- Job: catches a sliding steel wedge at one end of its stroke, through a bought buffer, so that a drive fault cannot run the lift past its end.
- Datum: the top face of a 16 mm aluminium carriage, and that carriage's end edge.
- The wedge's end face comes within 20 of the edge. It is 30 wide and solid from 13 to 25 above the carriage; over that is an open bore.
- Buffer: 10 across, 10 long, M4 stud 7 long.
- Load: 750 N along the stroke.
- A motor passes overhead, down to 56 above the carriage.
- Needed: 60 a year.

The buffer has to strike solid steel, not the bore, so its axis goes at 19 high, where its 10 mm face covers 14 to 24. That also keeps the tipping lever short.

Of the 20 mm at the end, the buffer takes 10, which leaves a block 10 thick. I make it 40 wide and 26 high, milled from 6061 flat bar. 750 N at 19 mm is 14 N m. Two M5 screws run down through the block 26 mm apart, 5 mm from the edge it would tip over, so each takes about 1.4 kN. Through the screw holes the section sees about 30 MPa.

The M4 thread for the buffer lies between the screws and goes right through. A jig places all three holes, as the walls beside the 5.5 mm screw holes are only 2.25 thick.

The part in CadQuery (millimetres):

```python
"""Wedge stop."""

import cadquery as cq

CLEAR = {2: 2.4, 2.5: 2.9, 3: 3.4, 4: 4.5, 5: 5.5, 6: 6.6, 8: 9, 10: 11}
MOTOR_WALL_T = 10
WEDGE_STOP = (40, 26)
WEDGE_STOP_FEET = [(MOTOR_WALL_T / 2, -13), (MOTOR_WALL_T / 2, 13)]
WEDGE_BUFFER_ZS = (49, 19)

wide, high = WEDGE_STOP
feet = cq.Workplane("XY").pushPoints(WEDGE_STOP_FEET).circle(CLEAR[5] / 2).extrude(high)
buffer = cq.Workplane("YZ").center(0, WEDGE_BUFFER_ZS[1]).circle(4 / 2).extrude(MOTOR_WALL_T)

wedge_stop = (
    cq.Workplane("XY")
    .box(MOTOR_WALL_T, wide, high, centered=(False, True, False))
    .cut(feet)
    .cut(buffer)
)

result = wedge_stop
```
